Between a 620 g battery pack and the metal strap over it there is a gap of 2.1 mm, which must be filled by something that takes up the pack's height tolerance and keeps it from rattling, even with the instrument upside down. The strap is 40 mm wide, and its underside is flat from 19 mm ahead of the pack's middle to 17 mm behind it; the pad goes in together with the strap, works indoors in air of up to 45 °C, and is needed 150 times a year.

The pad must always be squeezed, so it starts at 3 mm and is pressed to 2.1 mm, or by 30%. A pack a few tenths low or high then still sits tight. Foam does this with little force, where solid rubber of the same thickness would push hard on the cells' holder.

It measures 30 × 38 mm. That keeps it on the strap's flat part, short of the bends, and 1 mm inside each edge so that no foam shows or peels.

The area is about 1130 mm². To carry the pack's 6.1 N upside down, the foam has to give 6.1/1130 = 5.4 kPa, and with a low pack too. One that is 0.3 mm low leaves a squeeze of only 0.6 mm, or 20%, so the lowest grade to order is one that still gives 5.4 kPa at 20%. It also needs a low compression set, since it stays squeezed for years at up to 45 °C.

Laser cutting from sheet needs no die at this volume. The corners are rounded to 3 mm, since sharp ones lift first.

The part in build123d (millimetres):

```python
"""Battery pad."""

from build123d import *

def both(value, about=0):
    return about - value, about + value


STRAP_W = 40
PAD_T = 3


def slab(x, y, z, radius, mode=Mode.ADD, plane=Plane.XY):
    """A block with round corners about the plane's normal."""
    with BuildSketch(plane.offset(z[0])) as outline:
        with Locations((sum(x) / 2, sum(y) / 2)):
            RectangleRounded(x[1] - x[0], y[1] - y[0], radius)
    return extrude(outline.sketch, amount=z[1] - z[0], dir=plane.z_dir, mode=mode)


with BuildPart() as part:
    slab(both(15), both(STRAP_W / 2 - 1), (0, PAD_T), 3)

result = part.part
```
